Design the cover for our breaker's drive box, please. Zero is the box's lower outer corner on the handle's side, x across, y up, depth from the sealing rim's face.

The box measures 338 x 250 mm. Its roof's underside is at y = 250 and juts out 16 mm. Four bosses tapped M6, at x = 9 and 329, y = 9 and 237, stop the cover 2.8 mm off the rim, on a foam gasket.

People read three signs through it: a 45 mm pointer hung from (212, 186) that swings 15° each way, a counter's digits, 24 x 7 mm at (171, 206), and a 26 mm disc at (138, 132). One clear pane, 146 x 116 mm, goes against the cover's inner face, centred on (186, 166).

With the line isolated, a lever stands 37 mm before the rim, and the cover must still come off. IP44 in rain; 1,500 a year.

With a lever 37 mm in front, a hinged door could not swing, so this one pulls straight off. It has a 7 mm hole for an M6 screw at each boss.

It is 1.5 mm sheet of 304, which needs no paint outdoors. Flat sheet that thin would bow between screws 320 mm apart and let the foam go slack, so all four edges are folded. Three fold back by 14 mm round the box with 1.5 mm of room. They shield the gasket from rain and come clear of it after a pull of 14 mm. The top edge can't fold back, because the roof lies there. It folds forward by 10 mm, 0.5 mm under the roof and within its overhang.

The pointer gets an opening of 70 x 60 mm, the digits 28 x 12 mm. The disc's hole is 24 mm, so that the 26 mm disc fills it. Round all three the pane overlaps by 12 mm or more, enough for a glued seal.

Laser and press brake make it without special tools.

The part in FreeCAD (millimetres):

```python
"""Door. Here x runs across, z up and y out of the box; the brief's zero lies at x = -212, y = 473, z = 190."""

import math
import FreeCAD as App
import Part
from FreeCAD import Vector


def polar(radius, angle, centre=(0, 0)):
    return (centre[0] + radius * math.cos(math.radians(angle)), centre[1] + radius * math.sin(math.radians(angle)))


def heading(a, b):
    return math.degrees(math.atan2(b[1] - a[1], b[0] - a[0]))


BOX_X = (-212, 126)
BOX_Z = (190, 440)
DOOR_Y = 475.8
DOOR_T = 1.5
DOOR_RIM = 14
DOOR_SCREWS = [(x, z) for x in (-203, 117) for z in (199, 427)]  # no hinges: the open disconnector's lever stands before the door
POINTER_SIGHT = (0, 350)
CAM = (-95, 329)
SPRING_ANCHOR = (83, 232)
SPRING_CRANK = 22
PAST_CENTRE = 10
SPRING_ANGLE = heading(CAM, SPRING_ANCHOR) + PAST_CENTRE
SPRING_PIN = polar(SPRING_CRANK, SPRING_ANGLE, CAM)
COUNTER = (-48, 381)
COUNTER_SIGHT = (7, 15)
FLAG_D = 26


def outline(points, placement):
    """A closed face through (u, v) or (u, v, corner radius)."""
    corners = [Vector(p[0], p[1], 0) for p in points]
    bends = []
    for i, point in enumerate(points):
        corner = corners[i]
        if len(point) == 3:
            radius = point[2]
            back = (corners[i - 1] - corner).normalize()
            ahead = (corners[(i + 1) % len(corners)] - corner).normalize()
            half = back.getAngle(ahead) / 2
            start = corner + back * (radius / math.tan(half))
            middle = corner + (back + ahead).normalize() * (radius / math.sin(half) - radius)
            end = corner + ahead * (radius / math.tan(half))
            bends.append((start, middle, end))
        else:
            bends.append((corner,))
    edges = []
    for bend, following in zip(bends, bends[1:] + bends[:1]):
        if len(bend) == 3:
            edges.append(Part.Arc(*bend).toShape())
        edges.append(Part.LineSegment(bend[-1], following[0]).toShape())
    sketch = Part.Face(Part.Wire(edges))
    sketch.Placement = placement
    return sketch


def folded(points, t, placement, radius=None):
    """Section of a bent sheet: one face runs through the points, the metal lies to its left."""
    radius = radius or t
    ways = [heading(a, b) for a, b in zip(points, points[1:])]
    face, back = [points[0]], [polar(t, ways[0] + 90, points[0])]
    for point, before, after in zip(points[1:], ways, ways[1:]):
        bend = (after - before + 180) % 360 - 180
        face.append((*point, radius + t * (bend > 0)))
        back.append((*polar(t / math.cos(math.radians(bend / 2)), before + bend / 2 + 90, point), radius + t * (bend < 0)))
    return outline([*face, points[-1], polar(t, ways[-1] + 90, points[-1]), *back[::-1]], placement)


DOOR_X, DOOR_Z = (BOX_X[0] - 3, BOX_X[1] + 3), (BOX_Z[0] - 3, BOX_Z[1] - 0.5)

(left, right), (low, high), face, bend = DOOR_X, DOOR_Z, DOOR_Y + DOOR_T, 2 * DOOR_T + 1
sides = [(right, face - DOOR_RIM), (right, face), (left, face), (left, face - DOOR_RIM)]
ends = [(face - DOOR_RIM, low), (face, low), (face, high - DOOR_T), (face + 10, high - DOOR_T)]

across = App.Placement(Vector(0, 0, low + bend), App.Rotation())
upright = App.Placement(Vector(left + bend, 0, 0), App.Rotation(Vector(1, 1, 1), 120))  # u along y, v along z
front = App.Placement(Vector(0, face, 0), App.Rotation(Vector(1, 0, 0), 90))  # u along x, v along z

door = folded(sides, DOOR_T, across).extrude(Vector(0, 0, high - low - 2 * bend))
door = door.fuse(folded(ends, DOOR_T, upright).extrude(Vector(right - left - 2 * bend, 0, 0))).removeSplitter()


def window(centre, width, height, radius):
    (x, z), u, v = centre, width / 2, height / 2
    points = [(x - u, z - v, radius), (x + u, z - v, radius), (x + u, z + v, radius), (x - u, z + v, radius)]
    return outline(points, front).extrude(Vector(0, -DOOR_T, 0))


def hole(centre, radius):
    return Part.makeCylinder(radius, DOOR_T, Vector(centre[0], face, centre[1]), Vector(0, -1, 0))


cuts = [
    window(POINTER_SIGHT, 70, 60, 8),
    window((COUNTER[0] + COUNTER_SIGHT[0], COUNTER[1] + COUNTER_SIGHT[1]), 28, 12, 2),
    hole(SPRING_PIN, FLAG_D / 2 - 1),
]
cuts += [hole(screw, 3.5) for screw in DOOR_SCREWS]

result = door.cut(cuts)
Part.show(result)
```
